Design the hollow rotor shaft for the elbow of a robot arm, which turns at up to 3,600 rpm with 2.3 N m at peak. Positions run rearward from the back face of the front bearing. The front bearing, bore 30 mm, lies from -7 to 0 mm, and its twin from 34 to 41 mm. A rubber seal lip for a 30 mm shaft runs between -11.5 and -7.5 mm. The gear's wave generator has a 29 mm bore from -25 to -18 mm. A glued rotor with a 33 mm bore sits from 7 to 27 mm. A brake hub of 29 mm bore lies from 43.5 to 57.5 mm, and a glued encoder ring of 29.1 mm bore from 58.5 to 60.5 mm. A slowly turning 20 mm cable tube passes through the middle. The gear pushes the shaft either way with about 169 N. The need is 150 a year.

Everything slides on from one end or the other, so the diameters step down from the middle: 32.94 mm under the rotor, 30.01 mm for the bearings and 29.04 mm at both ends. The bearings thus pass the end seats freely and are pressed only over the 30.01 mm lengths. The two steps beside the rotor, 1.5 mm high, stop the inner rings and carry the 169 N.

The 22 mm bore clears the cable tube by 1 mm all round. The thinnest wall is 3.5 mm, where 2.3 N m causes about 0.7 MPa, so fits decide the shaft and not strength.

It is drilled and turned from 42CrMo4 bar, which can be hardened where the seal lip rubs. The seats for gear, seal, bearings and brake are ground in one set-up to keep them on one axis; the glued rotor's seat is turned. The 0.04 mm of interference at the ends holds wave generator and brake hub. The overall length is 85 mm.

The model, in CadQuery:

```python
"""Elbow motor shaft. z runs rearward from the mouth of the joint's housing; the back face of the front bearing is at z = 32."""

import cadquery as cq

BOND = 0.06
TIGHT = 0.04
SEAT = 0.01
BEARING_FLOOR = 4
PLATE = 9
SEAL = 4

winding = 6
journal = 30
shaft_bore = 22
brake_height = 15

gear_at = 9
gear_ring = 19
generator = 11
stack = 20

# The joint's levels along the axis from the housing's mouth.
gear_end = gear_at + gear_ring
floor = gear_end + BEARING_FLOOR
stack_at = floor + 1 + winding
plate_at = stack_at + stack + winding + 1
brake_at = plate_at + PLATE
reader_at = brake_at + brake_height


def shaft_seats():
    """The motor shaft's ground seats (diameter, from, to): wave generator, seal and front bearing, rear bearing, brake hub."""
    d = journal
    return [
        (d - 1 + TIGHT, 3.5 + SEAL, 3 + generator),
        (d + SEAT, 3 + generator, floor),
        (d + SEAT, plate_at, brake_at + 0.5),
        (d - 1 + TIGHT, brake_at + 0.5, reader_at + 2.5),
    ]


def cylinder(diameter, start, end):
    return cq.Workplane("XY", origin=(0, 0, start)).circle(diameter / 2).extrude(end - start)


front, first, second, rear = shaft_seats()
middle = journal + 3 - BOND

result = (
    cylinder(*front).faces("<Z").edges().chamfer(0.3)
    .union(cylinder(*first).faces("<Z").edges().chamfer(0.2))
    .union(cylinder(middle, first[2], second[1]).faces("<Z or >Z").edges().chamfer(0.3))
    .union(cylinder(*second).faces(">Z").edges().chamfer(0.2))
    .union(cylinder(*rear).faces(">Z").edges().chamfer(0.3))
    .cut(cylinder(shaft_bore, front[1], rear[2]))
)
```
